This is the moving part of an automatic air valve in a piston compressor. There are six valves in each machine, so 6,000 a year.

It must close six 8 mm holes in a flat, hardened seat, centred on a 21 mm circle. A fixed 8 mm boss stands in the middle and guides it. The boss is 3 mm long and ends at a flat guard of 27 mm diameter, which stops the lift; lift should be 1.5 to 2.2 mm. A spring of 10.4 mm inside and 12 mm outside diameter presses on its back with 1.7 N.

The surrounding chamber is 38 mm in diameter, and air must pass round the edge. The valve works 12 times a second, at up to 15 bar across the closed seat and about 200 °C. In some valves, 4 mm pins push it open through the holes.

At 12 strokes a second the disc must be light, flat and free of crack starters. A plain ring does this: 32 mm outside, 8.3 mm inside and 1 mm thick, about 6 g. It is blanked from hard 301 stainless strip, tumbled to take off burrs and lapped on both faces.

The seat's holes reach from 6.5 to 14.5 mm radius. The ring overlaps them by 1.5 mm outside and about 2.3 mm inside. Over one hole, with the sheet taken as resting freely on the hole's edge, 15 bar bends it with only 1.24 × 1.5 × (4 / 1)² = 30 MPa.

One millimetre of thickness leaves 2 mm of lift. A 3 mm gap all round lets air past in the 38 mm chamber. The bore has 0.3 mm of play on the boss, so the disc slides freely but cannot shift off the holes.

The model, in CadQuery:

```python
"""Valve disc."""

import cadquery as cq

DISC_D = 32
DISC_T = 1
DISC_HOLE = 8.3

result = (
    cq.Workplane("XY")
    .circle(DISC_D / 2)
    .circle(DISC_HOLE / 2)
    .extrude(DISC_T)
)
```
